At the lower end of a pipette's ejector sleeve sits a small replaceable piece that touches the tip's collar and pushes it off. Users change it by hand when it is worn. Heights count from the sleeve's lower end, upward.

- Sleeve nose: 7.0 mm across, with a bead of 7.5 mm between 0.7 and 1.1 mm, and a step out to 8.6 mm at 4 mm.
- Inside the sleeve runs a shaft, up to 5.65 mm across in the range that the piece passes.
- Tip collars measure 6.4 to 7.1 mm across. At rest the collar's rim is 5 mm below the sleeve's end; keep at least 3 mm free above it, so that tips can seat fully.
- Push: up to 40 N, when a tip sticks.
- Autoclaved at 121 °C with the sleeve. 10,000 a year.

To pass the bead, a closed ring would have to stretch 0.25 mm on a 3.5 mm radius, or 7%. So the clip is slit down one side, 1 mm wide at the bottom and wider toward the top, and springs open instead. A groove inside it takes the bead.

It is 5.5 mm tall and 8.6 mm across, flush with the sleeve. Its upper rim meets the sleeve's step, which carries the push: 40 N on about 13 mm² is 3 MPa. The floor is 1.4 mm thick and hangs 1.5 mm below the sleeve, which leaves 3.5 mm free above the tip.

The bore in the floor is 5.86 mm. That passes the shaft with 0.1 mm to spare all round and still overlaps the smallest collar by 0.27 mm. I mould it in medical polypropylene, which takes both the autoclave and the repeated flexing; the clip springs off its core once the mould is open.

The model, in FreeCAD:

```python
"""Ejector clip. Heights here count from the end of the tip, 55 mm below the sleeve's lower end; in the finished solid z = 0 is the clip's underside, 1.5 mm below the sleeve's end."""

import math
import FreeCAD as App
import Part
from FreeCAD import Vector

CLIP_Z = 53.5
CLIP_TOP = 59
CLIP_R = 4.3
SLEEVE_Z, NOSE_BORE, NOSE_R, BEAD_Z, BEAD, CLIP_SLIT = 55, 2.93, 3.5, 56.1, 0.25, 1  # the clip, slit at the back, springs over a bead on the sleeve's nose


def pad(centre, width, height, depth, draft=0.0):
    """A rectangular block that stands on a plane and widens away from it."""
    sections = []
    for rise in (0, depth):
        grow = abs(rise) * math.tan(math.radians(draft))
        x, y = width / 2 + grow, height / 2 + grow
        corners = [(-x, -y), (x, -y), (x, y), (-x, y), (-x, -y)]
        sections.append(Part.makePolygon([centre + Vector(px, py, rise) for px, py in corners]))
    return Part.makeLoft(sections, True, True)


def turned(origin, points):
    """A round body from (radius, height) corners, whose height origin becomes z = 0; a third number rounds the corner."""
    # the profile stands at the back, so the seam of the round faces falls in the slit
    corners = [Vector(0, r, z - origin) for r, z, *_ in points]
    section = Part.Face(Part.makePolygon(corners + corners[:1]))
    body = section.revolve(Vector(0, 0, 0), Vector(0, 0, 1), 360)
    for r, z, radius in (p for p in points if len(p) == 3):
        rim = [e for e in body.Edges
               if isinstance(e.Curve, Part.Circle)
               and abs(e.Curve.Radius - r) < 1e-5
               and abs(e.Curve.Center.z - (z - origin)) < 1e-5]
        body = body.makeFillet(radius, rim)
    return body


def clip_slit():
    return pad(Vector(0, CLIP_R, 0), CLIP_SLIT, 4, 20, 3.5)


r, floor = NOSE_R, SLEEVE_Z - 0.1
socket = [(r + BEAD, CLIP_TOP), (r + 0.03, CLIP_TOP - 0.5), (r, BEAD_Z + BEAD), (r + BEAD, BEAD_Z), (r + BEAD, BEAD_Z - 0.45), (r - 0.05, floor), (NOSE_BORE + 0.02, floor)]
clip = turned(CLIP_Z, [(NOSE_BORE, CLIP_Z), (CLIP_R - 0.05, CLIP_Z, 0.4), (CLIP_R, CLIP_TOP), *socket])
clip = clip.cut(clip_slit())

result = clip
Part.show(result)
```
